This part joins a small suction tool to a robot wrist and anchors the tool's cable. Heights run from the wrist face, x toward the cable. The wrist is 63 mm across, with a 31.5 H7 bore at least 3 mm deep, and four M6 screws at 45° and a 6 mm dowel at -x on a 50 mm circle. The tool's body, 65 mm across, meets the part at height 8.3; its locating bore is 63.2 mm wide and 1.3 deep. Four M3 screws at x ±11.2, y ±28 reach 4.8 mm below that joint. The cable's rubber relief has a neck 5.8 mm wide from height 1 to the joint, and a flange 11 wide and 3.2 thick at x 28.7. It is tugged outward with 30 N. A bump of 100 N, 66.5 mm above the wrist face, puts 6.65 N·m on the wrist joint. A loop of 3.5 mm cable needs room inside. We need 1,500 a year for indoor use.

The wrist joint needs true faces and a close spigot, and the cable needs an anchor, so the ring is milled from 6061-T6 bar in two set-ups and anodised. At 1,500 a year that avoids a die.

- A spigot of 31.46 mm, 2.5 long, centres it in the wrist's bore. A recess of 63.3 mm lets the edge reach down over the wrist's rim.
- The floor is 1.5 mm thick, since it lies flat on the wrist. Under the M6 heads, pads thicken it to 3.5 mm.
- The pocketed inside leaves room for the cable loop. Its 2.2 mm corners suit a 4 mm cutter.
- M3 threads 5.7 mm deep stand in their own bosses, for 4.8 mm of screw.
- A 63.1 mm lip, 1.1 high, locates the body with 0.05 mm of play a side.
- The notch is 5.6 mm wide, so it grips the 5.8 mm neck. A slot across it takes the relief's flange, which carries the 30 N in bearing instead of by friction.

The part in CadQuery (millimetres):

```python
"""Flange ring. Z = 0 is the end of the spigot and of the outer edge; the wrist face lies at Z = 2.5, so add 2.5 to the brief's heights."""

from math import cos, radians, sin
import cadquery as cq

RING_R = 32.5
RING_H = 10.8
PAD_X, PAD_HALF = 33.3, 5.5  # flat pad under the strain relief
POCKET_AT = (11.2, 28)
WRIST_D, WRIST_DEEP = 63.3, 2.5  # arm face to ISO 9409-1-50-4-M6; the recess clears the wrist's rim of 63
WRIST_SPIGOT_D, WRIST_SPIGOT_BORE = 31.46, 26  # it centres the tool in that standard's bore of 31.5 H7
ARM_CIRCLE_R, ARM_HOLE_D, ARM_DOWEL_D = 25, 6.6, 6
ARM_PAD_R, ARM_PAD_Z = 6, 6
RING_FLOOR_Z = 4
BORE_R = 30.7  # room in the ring
LIP_R, LIP_H, LIP_HALF = 31.55, 1.1, 23  # the ring's pilot in the tool's body
LEAD_IN = 0.3
SCREW_BOSS_R = 3.1
DEEP_R, SHALLOW_R = 3.2, 2.2  # inside corners for cutters of 6 and 4
RING_THREAD_DEEP = 5.7
BLIND_EXTRA = 1
NOTCH_X = 24
NOTCH_W = 5.6
NOTCH_Z = 3.5
NOTCH_BOSS_R = 8
RELIEF_FLANGE_X = 28.7
RELIEF_FLANGE_T = 3.2
CROSS_SLOT = 12.2


def four(at):
    """A place and its mirror images in X and Y."""
    return [(sx * at[0], sy * at[1]) for sx, sy in ((1, 1), (-1, 1), (-1, -1), (1, -1))]


def polar(r, angle):
    return r * cos(radians(angle)), r * sin(radians(angle))


def level(z):
    return cq.Workplane("XY", origin=(0, 0, z))


ARM_HOLES = [polar(ARM_CIRCLE_R, a) for a in (45, 135, 225, 315)]
ARM_DOWEL = (-ARM_CIRCLE_R, 0)


def room(r, bosses, corner, floor):
    """A milled pocket: a circle less bosses (places, radius), with the cutter's radius in each corner."""
    depth = RING_H - floor
    pocket = level(floor).circle(r - corner).extrude(depth)
    for places, radius in bosses:
        for x, y in places:
            plane = cq.Plane(origin=(x, y, floor), xDir=(x, y, 0), normal=(0, 0, 1))
            pocket = pocket.cut(cq.Workplane(plane).circle(radius + corner).extrude(depth))
    return pocket.faces(">Z").wires().toPending().offset2D(corner).extrude(-depth, combine=False)


def relief_seat():
    """The notch for the strain relief's neck, and the slot across it for its flange."""
    depth = RING_H + LIP_H - NOTCH_Z
    neck = level(NOTCH_Z).pushPoints([(PAD_X, 0)]).slot2D(2 * (PAD_X - NOTCH_X) + NOTCH_W, NOTCH_W).extrude(depth)
    flange = level(NOTCH_Z).pushPoints([(RELIEF_FLANGE_X, 0)]).slot2D(CROSS_SLOT, RELIEF_FLANGE_T, 90).extrude(depth)
    return neck.union(flange)


def ring_rooms():
    """The ring's pockets, down to the pads and down to the floor."""
    bosses = [(four(POCKET_AT), SCREW_BOSS_R), ([(BORE_R, 0)], NOTCH_BOSS_R)]
    return (
        room(BORE_R, bosses, SHALLOW_R, ARM_PAD_Z),
        room(BORE_R, bosses + [(ARM_HOLES + [ARM_DOWEL], ARM_PAD_R)], SHALLOW_R, RING_FLOOR_Z),
    )


ring = (
    cq.Workplane("XY")
    .circle(RING_R)
    .extrude(RING_H)
    .polyline([(PAD_X, -PAD_HALF), (PAD_X, PAD_HALF), (PAD_X - 5, PAD_HALF + 4), (PAD_X - 5, -PAD_HALF - 4)])
    .close()
    .extrude(RING_H)
)
ring = ring.edges("|Z").edges("<X").fillet(DEEP_R)
ring = ring.edges("|Z").edges(">X").fillet(1)

# pilot
pilot = (
    level(RING_H)
    .circle(LIP_R)
    .circle(BORE_R)
    .extrude(LIP_H)
    .faces(">Z")
    .edges(cq.selectors.RadiusNthSelector(1))
    .chamfer(LEAD_IN)
    .intersect(cq.Workplane("XY").rect(2 * RING_R, 2 * LIP_HALF).extrude(RING_H + 2 * LIP_H))
)
ring = ring.union(pilot)

for pocket in ring_rooms():
    ring = ring.cut(pocket)
ring = ring.cut(relief_seat())

# the wrist's recess, round the spigot
spigot = (
    cq.Workplane("XY")
    .circle(WRIST_SPIGOT_D / 2)
    .circle(WRIST_SPIGOT_BORE / 2)
    .extrude(WRIST_DEEP)
    .faces("<Z")
    .edges(cq.selectors.RadiusNthSelector(1))
    .chamfer(LEAD_IN)
)
ring = ring.cut(cq.Workplane("XY").circle(WRIST_D / 2).extrude(WRIST_DEEP).cut(spigot))

ring = ring.cut(cq.Workplane("XY").pushPoints(ARM_HOLES).circle(ARM_HOLE_D / 2).extrude(ARM_PAD_Z))
ring = ring.cut(cq.Workplane("XY").pushPoints([ARM_DOWEL]).circle(ARM_DOWEL_D / 2).extrude(ARM_PAD_Z))

# M3
threads = level(RING_H).pushPoints(four(POCKET_AT)).circle(1.5).extrude(-RING_THREAD_DEEP)
drills = level(RING_H).pushPoints(four(POCKET_AT)).circle(1.25).extrude(-(RING_THREAD_DEEP + BLIND_EXTRA))
ring = ring.cut(threads.union(drills))

result = ring
```
